In a clamp that lifts upright steel plate, this fixed jaw face takes the thrust of a cam on the plate's other side. It sits in a blind bore of 25 mm diameter; measured from the bore's floor, the surrounding wall ends at 15 mm and the plate's face must stand at 22 mm. An M8 screw comes through a 9 mm hole in the floor and reaches 10 mm past it. The plate, up to 250 HB and perhaps damp, presses with up to 36 kN and drags downward with 9.8 kN. The pad wears and is replaced with hand tools; 4,000 a year are needed for new clamps.

A round pad can be turned from bar and fitted at any angle, provided its teeth grip alike in every direction. So the teeth are rings: 90° grooves 1.7 mm deep, 3.5 mm apart, which leave crests only 0.1 mm wide to bite into hard plate.

The steel is 16MnCr5. Its face is case hardened for the teeth, and the thread stays soft.

The body is 24.75 mm across, 0.25 under the bore, so a worn pad comes out by hand. A 0.8 mm chamfer keeps it off the corner of the bore. The remaining seat, 23.15 mm outside and 9 mm inside, carries 36 kN at about 100 MPa.

The M8 thread is 13 mm deep for the 10 mm that the screw uses. The drill stops more than 3 mm short of the grooves.

CAD program (CadQuery, mm):

```python
"""Pad."""

import math
import cadquery as cq

PAD_D = 25
PAD_L = 22
PAD_PLAY = 0.25
GROOVE_DEPTH, GROOVE_RADII = 1.7, (2, 5.5, 9, 12.5)  # 90 degree vees that leave sharp ring teeth, with crests 0.1 wide
SCREW_D = 8
PAD_DRILL, PAD_DRILL_DEPTH, PAD_TAP_DEPTH, PAD_LEAD = 6.8, 16, 13, 0.8
PAD_POINT = PAD_DRILL / 2 / math.tan(math.radians(70))


def turned(profile):
    """A round piece from its outline (radius, z), bottom to top."""
    points = [(0, profile[0][1]), *profile, (0, profile[-1][1])]
    return cq.Workplane("XZ").polyline(points).close().revolve(360, (0, 0, 0), (0, 1, 0))


grooves = (
    cq.Workplane("XZ")
    .pushPoints([(radius, PAD_L) for radius in GROOVE_RADII])
    .polygon(4, 2 * GROOVE_DEPTH)
    .revolve(360, (0, 0, 0), (0, 1, 0))
)

pad = (
    cq.Workplane("XY")
    .circle((PAD_D - PAD_PLAY) / 2)
    .extrude(PAD_L)
    .faces("<Z")
    .edges()
    .chamfer(PAD_LEAD)
    .cut(grooves)
    .cut(turned([(SCREW_D / 2, 0), (SCREW_D / 2, PAD_TAP_DEPTH), (PAD_DRILL / 2, PAD_TAP_DEPTH), (PAD_DRILL / 2, PAD_DRILL_DEPTH),
                 (0.01, PAD_DRILL_DEPTH + PAD_POINT)]))
)

result = pad
```
